- Closes the underside of a narrow sheet-metal jaw, so that its two walls resist a sideways push together.
- Datum: the jaw's pivot, x negative toward the chin, z up, y from the middle. All in mm.
- Each wall has a bottom flange with its upper face at z -101.9, from x -285 to -146 and flat from y 1.7 to 14.2. Five 3.4 mm holes lie at y 8, from x -275 to -156.
- Rear bulkhead: front face at x -138.1, with 3.4 mm holes at y ±7.5, z -91.9.
- Chin flanges: rear faces at x -310.1, with 3.4 mm holes at y ±8, z -67.5.
- Screws can only be driven from outside.
- Load: 50 N sideways at the chin, which puts 250 N along each wall.
- Two a year.

All three neighbours can be reached by one strip, so I laser-cut and bend it from 1.9 mm 5052 instead of joining separate brackets.

The floor lies on both flanges and bridges the 3.4 mm gap between them. It is 27.8 mm wide, which keeps its edges 0.3 mm clear of the flanges' bends. At the back a 12.5 mm tab folds up against the bulkhead. In front a tongue rises at 45°, then turns upright behind the chin flanges.

The inside of the jaw is out of reach once it is closed, so the plate carries the threads. Its fourteen 4.2 mm holes take pressed-in M3 nuts: ten along the floor, two in the tab and two at the chin. With five screws to each wall, the 250 N comes to 50 N a screw.

The model, in FreeCAD:

```python
"""Keel plate. Joins the two keel flanges; a tab ties it to the bulkhead, and a rising tongue to the chin."""

import FreeCAD as App
import Part
from FreeCAD import Vector
from math import cos, radians, sin, tan

SHEET = 1.9
FLANGE, FLANGE_HOLE = 12.5, 6.2  # flat of a screwed flange, and its hole from the bend
CLINCH = {3: (4.2, 6.3, 1.5), 4: (5.4, 7.9, 2)}  # self-clinching nuts: hole, body, height
END_PLAY = 0.3
CHIN_HALF, JAW_STEP = 18, -140
CHIN_X, CHIN_Z = -312, (-61, -74)
KEEL_X, KEEL_EDGE, KEEL_SCREWS, KEEL_MARGIN = (-285, -146), -100, 5, 10  # flanges and plate that close the jaw below
KEEL_TAB_SCREW_Y, KEEL_RISE = 7.5, 45
CORNER = 2


def around(centre, radius, angle):
    """A point about a bend's centre, at an angle from straight down toward the chin."""
    a = radians(angle)
    return centre + Vector(-radius * sin(a), 0, -radius * cos(a))


def arc(centre, radius, start, end):
    points = [around(centre, radius, a) for a in (start, (start + end) / 2, end)]
    return Part.Arc(*points).toShape()


def skin(radius):
    """One side of the folded sheet, from the top of the tab to the top of the tip."""
    tab_top = around(tab, radius, -90) + Vector(0, 0, FLANGE)
    tip_top = around(tip, radius, 90) + Vector(0, 0, CHIN_Z[0] - tip.z)
    edges = [
        Part.makeLine(tab_top, around(tab, radius, -90)),
        arc(tab, radius, -90, 0),
        Part.makeLine(around(tab, radius, 0), around(tongue, radius, 0)),
        arc(tongue, radius, 0, KEEL_RISE),
        Part.makeLine(around(tongue, radius, KEEL_RISE), around(tip, radius, KEEL_RISE)),
        arc(tip, radius, KEEL_RISE, 90),
        Part.makeLine(around(tip, radius, 90), tip_top),
    ]
    return edges, tab_top, tip_top


def pierce(shape, seats, d, depth=8):
    """Cut a hole through each seat (point, direction)."""
    return shape.cut([Part.makeCylinder(d / 2, depth, p - axis * (depth / 2), axis) for p, axis in seats])


SIDES = (-1, 1)  # the animal's left, toward the visitor, and its right
ALONG_X, ALONG_Z = Vector(1, 0, 0), Vector(0, 0, 1)
SEAT_Y = CHIN_HALF - 2 * SHEET - FLANGE_HOLE
CHIN_SEATS = [(Vector(CHIN_X, s * SEAT_Y, sum(CHIN_Z) / 2), ALONG_X) for s in SIDES]
KEEL_PITCH = (KEEL_X[1] - KEEL_X[0] - 2 * KEEL_MARGIN) / (KEEL_SCREWS - 1)
KEEL_SEATS = [
    (Vector(KEEL_X[1] - KEEL_MARGIN - k * KEEL_PITCH, s * SEAT_Y, KEEL_EDGE - 2 * SHEET), ALONG_Z)
    for s in SIDES
    for k in range(KEEL_SCREWS)
]
KEEL_TAB_SEATS = [
    (Vector(JAW_STEP + SHEET, s * KEEL_TAB_SCREW_Y, KEEL_EDGE + SHEET + FLANGE_HOLE), ALONG_X) for s in SIDES
]

half, back = CHIN_HALF - 2 * SHEET - END_PLAY, JAW_STEP - SHEET

# centres of the three bends
tab = Vector(back, -half, KEEL_EDGE + SHEET)
tongue = Vector(KEEL_X[0], -half, KEEL_EDGE + SHEET)
run = KEEL_X[0] - CHIN_X - 3 * SHEET
tip = tongue + Vector(-run, 0, run * tan(radians(KEEL_RISE)))

# folded sheet, drawn from the side
outer, outer_tab, outer_tip = skin(2 * SHEET)
inner, inner_tab, inner_tip = skin(SHEET)
edges = outer + inner + [Part.makeLine(outer_tab, inner_tab), Part.makeLine(outer_tip, inner_tip)]
profile = Part.Face(Part.Wire(Part.sortEdges(edges)[0]))
part = profile.extrude(Vector(0, 2 * half, 0))

# free corners of the tab and the tip
corners = [
    e
    for e in part.Edges
    if abs(abs(e.CenterOfMass.y) - half) < 1e-4
    and min(abs(e.CenterOfMass.z - top) for top in (outer_tab.z, outer_tip.z)) < 1e-4
]
part = part.makeFillet(CORNER, corners)

part = pierce(part, KEEL_SEATS + KEEL_TAB_SEATS + CHIN_SEATS, CLINCH[3][0], 9)

result = part
Part.show(result)
```
